- Sits between a robot joint's gear and the arm link that it turns, and carries the joint's outer seal.
- Datum: the link's flat face and the joint's axis.
- Link: Ø70 mm bore, twelve M5 threads and two Ø5 mm pins, all on Ø100 mm.
- Gear ring: Ø112 mm, to be centred on the far side. The same M5 screws and pins come through it.
- A hollow cable shaft, Ø25 mm, is bonded into the middle and must stay square.
- The joint's housing starts 1 mm from the link's face, has a Ø142 mm bore round this part and does not turn with it. A rubber lip seal, 3 mm wide with a Ø136 mm seat, turns with the part and wipes the bore.
- Peak torque: 459 N·m.
- At most 12 mm between link and gear ring.
- Grease on one side, dust on the other. 200 a year.

The part is a disc, Ø141 mm, which runs with 0.5 mm of gap in the housing's bore. Link and gear ring are 9 mm apart. A groove 3 mm wide and 2.5 mm deep in the rim holds the seal.

Two shallow steps do the centring: a 4 mm high pilot of Ø69.96 mm in the link, and a recess of Ø112 mm, 1.5 mm deep, for the gear ring. With the pilot, the Ø25 mm bore is 13 mm long and keeps the cable shaft square.

The screws clamp the stack, but the pins should bear the peak alone: 459 / (2 x 0.05) = 4.6 kN each. The flange takes this from the pin in the gear's half of each hole and gives it back in the link's half, so it bears on 5 x 4.5 mm: 204 MPa on average. In 7075-T6, with a yield near 500 MPa, the reamed holes will not widen as the load reverses.

All faces are concentric, so it is turned from bar, then drilled, reamed and anodised.

The part in CadQuery (millimetres):

```python
"""Medium output flange.

z = 0 is the housing's output face. The link's face, the brief's datum, is at z = -1; the gear lies toward +z."""

import cadquery as cq

GAP = 1  # running gap between a housing and what it turns
PLAY = 0.04

pilot = 70
ring_d, inner_pcd, spline_d = 142, 100, 112  # size 32 gear
flange_t = 9
pin_d = 5
journal = 25
spline_z = flange_t - GAP
top_z = spline_z + 1.5
RING_BOLTS = 12
bolt_clear = 5.5
broken = 0.5


def level(z):
    return cq.Workplane("XY", origin=(0, 0, z))


smallest = cq.selectors.RadiusNthSelector(0)

# Root diameter, and the levels of its two walls.
root, z0, z1 = ring_d - 6, 2, 5

flange = (
    level(-GAP).circle((ring_d - 1) / 2).extrude(top_z + GAP)
    .edges("%CIRCLE").chamfer(broken)
    .union(level(-GAP - 4).circle((pilot - PLAY) / 2).extrude(5))
    .faces("<Z").edges().chamfer(broken)
)

flange = (
    flange.cut(level(spline_z).circle(spline_d / 2).extrude(5))
    .faces(">Z").edges(smallest).chamfer(broken)
)

flange = (
    flange.cut(level(-GAP - 5).circle(journal / 2).extrude(20))
    .edges("%CIRCLE").edges(smallest).chamfer(broken)
)

flange = flange.cut(level(z0).circle(ring_d).circle(root / 2).extrude(z1 - z0))

bolt_holes = (
    level(-GAP - 1)
    .polarArray(inner_pcd / 2, 180 / RING_BOLTS, 360, RING_BOLTS)
    .circle(bolt_clear / 2).extrude(flange_t + 2)
)

# Two pins carry a joint's torque beside its screws, from the circular spline through the flange into the link
pin_holes = (
    level(-GAP - 1)
    .pushPoints([(inner_pcd / 2, 0), (-inner_pcd / 2, 0)])
    .circle((pin_d + 0.02) / 2).extrude(flange_t + 2)
)

result = flange.cut(bolt_holes).cut(pin_holes)
```
